A thin shaft brings the last axis's drive through a robot's forearm, inside a turning tube with a 19 mm bore. From the front face of its rear ball bearing (12 mm bore, 5 wide, which also takes the thrust), two needle bearings of 15 mm bore lie at 835 to 847 and 873 to 885 mm. With a 0.5 mm shim at each end, a bevel gear with a 12 mm bore takes up 886 to 901 mm, and a spur gear with the same bore lies 5 to 29 mm behind the datum. Nothing may stand beyond 910 mm in front or 36 mm behind. The shaft carries 10.3 N·m at peak, in both directions, and runs at up to 1,840 rpm in grease; 40 are needed a year.

Whirling decides the long middle. Over 835 mm and taken as hinged at both ends, a 15 mm steel shaft becomes critical at about 2,600 rpm; at 12 mm it would be about 2,100, close to running speed. So the needles' 15 mm runs on unbroken from bearing to bearing, with 2 mm of room in the tube. At peak torque it winds up by 1.3°.

I start from drawn 42CrMo4 and turn only the two 12 mm ends. The needles run straight on the shaft, so their track is induction hardened. Then the whole length is ground straight, since a bent shaft would shake.

Each gear has two opposite key seats, 4 mm wide and 2.5 deep, to share a torque that keeps reversing. Circlip grooves of 11.5 mm hold the gears. The shaft is 936 mm long and ends 3 mm past the spur gear behind and the bevel gear's shim in front.

The part in build123d (millimetres):

```python
"""J6 shaft. z runs forward along it; the brief's datum, the ball bearing's front face, is at z = 101."""

import math
from collections import namedtuple
from build123d import *

Key = namedtuple("Key", "width sunk proud length sides", defaults=[("+X",)])
Round = namedtuple("Round", "outer inner grooves bore_grooves", defaults=[(), (), ()])  # rows of (diameter, from z, to z)
Cut = namedtuple("Cut", "kind plane spots d depth core lead outline", defaults=[0, 0, None])


def polar(radius, angle):
    return radius * math.cos(math.radians(angle)), radius * math.sin(math.radians(angle))


CENTRE = ((0, 0),)
LEAD_IN = 0.5
DRILL_POINT = 140
PITCH = {3: 0.5, 4: 0.7, 5: 0.8, 6: 1, 8: 1.25, 10: 1.5, 12: 1.75, 16: 2, 20: 2.5}
TAP_DRILL = {3: 2.5, 4: 3.3, 5: 4.2, 6: 5, 8: 6.8, 10: 8.5, 12: 10.2, 16: 14, 20: 17.5}
SMALL_KEY = Key(4, 2.5, 1.5, 14, ("+X", "-X"))
J6_SHAFT = Round(((12, 69, 101), (15, 101, 987), (12, 987, 1005)), (), ((11.5, 70.9, 72), (11.5, 1002, 1003.1)))
J6_KEYS = (81, 994.5)
WAYS = {"+X": (1, 0, 0), "-X": (-1, 0, 0), "+Y": (0, 1, 0), "-Y": (0, -1, 0), "+Z": (0, 0, 1), "-Z": (0, 0, -1)}


def side(way, x=0, y=0, z=0):
    """The plane through a point that looks along an axis."""
    return Plane((x, y, z), WAYS["+Y" if "X" in way else "+X"], WAYS[way])


def linked(bends):
    """A face bounded by arcs (three points) and sharp corners (one point), with straight lines between them."""
    edges = []
    for bend, following in zip(bends, bends[1:] + bends[:1]):
        if len(bend) == 3:
            edges.append(Edge.make_three_point_arc(*bend))
        if (bend[-1] - following[0]).length > 1e-6:
            edges.append(Edge.make_line(bend[-1], following[0]))
    face = Face(Wire(edges))
    return face if face.normal_at().Z > 0 else linked([bend[::-1] for bend in bends[::-1]])


def rounded(corners):
    """A polygon through (x, y, corner radius)."""
    points, bends = [Vector(x, y) for x, y, _ in corners], []
    for k, (point, (_, _, radius)) in enumerate(zip(points, corners)):
        back, on = (points[k - 1] - point).normalized(), (points[(k + 1) % len(points)] - point).normalized()
        if radius:
            half = math.radians(back.get_angle(on)) / 2
            leg, rise = radius / math.tan(half), radius / math.sin(half) - radius
            bends.append([point + back * leg, point + (back + on).normalized() * rise, point + on * leg])
        else:
            bends.append([point])
    return linked(bends)


def wrapped(circles, inset=0):
    """The outline of a band laid counter-clockwise round circles (x, y, radius); it passes inside those of negative radius."""
    circles, normals, bends = [(x, y, r - inset) for x, y, r in circles], [], []
    for (x0, y0, r0), (x1, y1, r1) in zip(circles, circles[1:] + circles[:1]):
        normals.append(math.degrees(math.atan2(y1 - y0, x1 - x0) - math.acos((r0 - r1) / math.hypot(x1 - x0, y1 - y0))))
    for k, (x, y, radius) in enumerate(circles):
        turn = (normals[k] - normals[k - 1]) % math.copysign(360, radius)
        bends.append([Vector(x, y) + Vector(*polar(radius, normals[k - 1] + turn * share)) for share in (0, 0.5, 1)])
    return linked(bends)


def oblong(x0, x1, y0, y1, radius=0):
    return rounded([(x0, y0, radius), (x1, y0, radius), (x1, y1, radius), (x0, y1, radius)])


def prism(sketch, z0, z1, plane=Plane.XY, mode=Mode.ADD):
    extrude(plane.offset(z0) * sketch, z1 - z0, dir=plane.z_dir, mode=mode)


def spun(profile, plane=Plane.XY, mode=Mode.ADD):
    """Revolves a profile of (radius, height, corner radius) about the plane's normal."""
    revolve(plane * (Plane.XZ * rounded(profile)), Axis(plane.origin, plane.z_dir), mode=mode)


def ring(outside, inside, z0, z1, plane=Plane.XY, mode=Mode.ADD):
    spun([(inside / 2, z0, 0), (outside / 2, z0, 0), (outside / 2, z1, 0), (inside / 2, z1, 0)], plane, mode)


def steps_profile(rows, outward, lead=LEAD_IN):
    """Corners of a stepped diameter, with a lead-in on each projecting edge."""
    corners = []
    for k, (d, z0, z1) in enumerate(rows):
        for z, inward, other in ((z0, 1, k - 1), (z1, -1, k + 1)):
            projects = not 0 <= other < len(rows) or (d - rows[other][0]) * outward > 0
            edge = [(d / 2 - outward * lead, z), (d / 2, z + inward * lead)] if projects else [(d / 2, z)]
            corners += edge[::inward]
    return corners


def turned(shape, plane=Plane.XY):
    inside = steps_profile(shape.inner, -1) if shape.inner else [(0, shape.outer[0][1]), (0, shape.outer[-1][2])]
    spun([(r, z, 0) for r, z in steps_profile(shape.outer, 1) + inside[::-1]], plane)
    for d, z0, z1 in shape.grooves:
        ring(d + 6, d, z0, z1, plane, Mode.SUBTRACT)
    for d, z0, z1 in shape.bore_grooves:
        ring(d, 0, z0, z1, plane, Mode.SUBTRACT)


def flank(module, count, backlash):
    """(radius, half the tooth's angle) from root to tip of a 20 degree involute."""
    pitch, pressure = module * count / 2, math.radians(20)
    base, root, tip = pitch * math.cos(pressure), pitch - 1.25 * module, pitch + module
    low = max(base, root + 0.3 * module)

    def half(radius):
        roll = math.acos(min(base / radius, 1))
        return math.degrees((math.pi * module / 2 - backlash) / (2 * pitch) + math.tan(pressure) - pressure - math.tan(roll) + roll)

    return [(root, half(low) + math.degrees(0.22 * module / root)), (root + 0.3 * module, half(low)), *((r, half(r)) for r in (low, (2 * low + tip) / 3, tip))]


def gear_outline(teeth):
    """A spur gear with a tooth on +x."""
    step, rows, bends = 360 / teeth.count, flank(teeth.module, teeth.count, teeth.backlash * teeth.module), []
    for k in range(teeth.count):
        rising, falling = ([Vector(*polar(r, k * step + way * a)) for r, a in rows] for way in (-1, 1))
        bends += [rising[:1], rising[1:2], rising[2:], falling[:1:-1], falling[1:2], falling[:1]]
    return linked(bends)


def keyway_reach(bore, key):
    return bore / 2 + key.proud + 0.3


def cut_keyway(bore, key, z0, z1):
    for way in key.sides:
        prism(oblong(0, WAYS[way][0] * keyway_reach(bore, key), -key.width / 2, key.width / 2), z0, z1, mode=Mode.SUBTRACT)


def key_plane(shaft, way, z):
    return side(way, z=z).offset(shaft / 2)


def key_outline(key):
    return wrapped([(0, way * (key.length - key.width) / 2, key.width / 2) for way in (-1, 1)])


def pocket(plane, outline, depth, cutter):
    return [Cut("pocket", plane, CENTRE, cutter, depth, outline=outline)]


def key_seats(d, key, heights):
    return [cut for way in key.sides for z in heights for cut in pocket(key_plane(d, way, z), key_outline(key), key.sunk, key.width - 1)]


def pilot_hole(cut):
    """Diameter and depth of the drill that goes ahead of a tap or reamer."""
    if cut.kind == "tap":
        return TAP_DRILL[cut.d], cut.depth + 2 * PITCH[cut.d]
    return (cut.d - 0.2, cut.depth + 1) if cut.kind == "ream" else (cut.d, cut.depth)


def cut_profile(cut):
    r, (d, deep) = cut.d / 2, pilot_hole(cut)
    point = [(d / 2, -deep), (0, -deep - d / 2 / math.tan(math.radians(DRILL_POINT / 2)))]
    if cut.kind == "journal":
        return [(r - cut.lead, 0), (cut.core / 2, 0), (cut.core / 2, -cut.depth), (r, -cut.depth), (r, -cut.lead)]
    mouth = [(0, 0), (r + cut.lead, 0), (r, -cut.lead)] if cut.lead else [(0, 0), (r, 0)]
    if cut.kind in ("tap", "ream"):
        return mouth + [(r, -cut.depth), (d / 2, -cut.depth)] + point
    return mouth + {"drill": point, "countersink": [(0, -cut.depth)]}.get(cut.kind, [(r, -cut.depth), (0, -cut.depth)])


def machine(cuts):
    """Takes the cuts from the piece in hand: faces and seats one by one, then all holes."""
    holes = []
    for cut in cuts:
        if cut.kind == "gland":
            outer, inner = (cut.outline.outer_wire().offset_2d(way * cut.d / 2) for way in (1, -1))
            room = Solid.extrude(Face(outer, [inner]), (0, 0, -cut.depth))
        elif cut.outline:
            room = Solid.extrude(cut.outline, (0, 0, -cut.depth))
        else:
            room = Solid.revolve(Plane.XZ * rounded([(r, z, 0) for r, z in cut_profile(cut)]), 360, Axis.Z)
        rooms = [cut.plane.location * Pos(x, y) * room for x, y in cut.spots]
        if cut.kind in ("face", "seat", "lead_in", "pocket", "journal"):
            add(rooms, mode=Mode.SUBTRACT)
        else:
            holes += rooms
    if holes:
        add(holes, mode=Mode.SUBTRACT)


J6_SHAFT_CUTS = key_seats(J6_SHAFT.outer[-1][0], SMALL_KEY, J6_KEYS)
shape = J6_SHAFT
teeth = None
key = None
cuts = J6_SHAFT_CUTS

with BuildPart() as piece:
    rim = teeth.module * (teeth.count - 4) if teeth else 0
    turned(shape._replace(outer=[(rim if teeth and z0 == teeth.z0 else d, z0, z1) for d, z0, z1 in shape.outer]))
    if key:
        bore, z0, z1 = min(shape.inner)
        cut_keyway(bore, key, z0, z1)
    machine(cuts)
    if teeth:
        prism(Face(gear_outline(teeth).outer_wire(), [Wire.make_circle(rim / 2 - 1)]), teeth.z0, teeth.z1)

result = piece.part
```
